A small belt idler at the foot of a vertical axis needs a fixed axle. Thirty a year.

It stands in a 5 mm hole through an 8 mm aluminium base plate, whose back must stay flush. Heights are from the plate's front face. The belt's middle runs at 6.5 mm. The idler turns on two 685 bearings (5 × 11 × 5 mm), side by side and centred on the belt. A DIN 471 ring for a 5 mm shaft, 0.6 mm thick, keeps them on. The wheel's lower lip has a 9 mm bore and comes within 0.3 mm of the plate, and the bearings' inner rings are about 7 mm across. Above, 30 mm are free.

Belt tension loads the axle with up to 200 N, always from the same side, at up to 400 rpm. The idler must slide on after the belt is in place.

Everything on this axle is round and concentric, so it is turned from 303, which cuts cleanly and doesn't rust under the bearings.

From the plate upward:

- **Shank:** 5.03 mm, 7 mm long. It is pressed into the 5 mm hole and ends 1 mm short of the back.
- **Collar:** 6.8 mm across and 1.5 mm high. It lifts the bearings so that they centre on the belt. It touches only the inner ring and passes inside the wheel's 9 mm lip.
- **Journal:** 5 mm, for 10 mm of bearings, then a groove 4.8 mm across and 0.7 mm wide for the ring. A 0.5 mm chamfer leads the idler on.

The weak section is the shank at the plate's face: 200 × 6.5 / 12.5 mm³ = 104 MPa, roughly half of 303's yield. The groove lies beyond the load. Journal, collar and groove are cut in one chucking, so they run true to each other.

CAD program (CadQuery, mm):

```python
"""Z idler stud."""

import cadquery as cq

PRESS = 0.03
LEAD_IN = 0.5
bore, wide, collar, groove, ring = 5, 5, 6.8, 4.8, 0.6  # bearing, stud collar, DIN 471 groove and ring
Z_BASE = (85, 287, 8)
Z_BELT_Z = 14.5

belt_z = Z_BELT_Z - Z_BASE[2]
shank = Z_BASE[2] - 1


def turned(profile):
    """A revolve about z through (radius, z) corners."""
    return cq.Workplane("XZ").polyline(profile).close().revolve(360, (0, 0), (0, 1))


def stud_profile():
    """Pressed shank, collar, and a journal for two bearings, as (radius, z)."""
    pressed, journal, seat, end = (bore + PRESS) / 2, bore / 2, belt_z - wide, belt_z + wide + 3
    return [(pressed - LEAD_IN / 2, -shank), (pressed, LEAD_IN - shank), (pressed, 0), (collar / 2, 0),
            (collar / 2, seat), (journal, seat), (journal, end - LEAD_IN), (journal - LEAD_IN, end)]


profile = stud_profile()
stud = turned([(0, profile[0][1]), *profile, (0, profile[-1][1])])

low, high = belt_z + wide, belt_z + wide + ring + 0.1
stud = stud.cut(turned([(groove / 2, low), (bore, low), (bore, high), (groove / 2, high)]))

result = stud
```
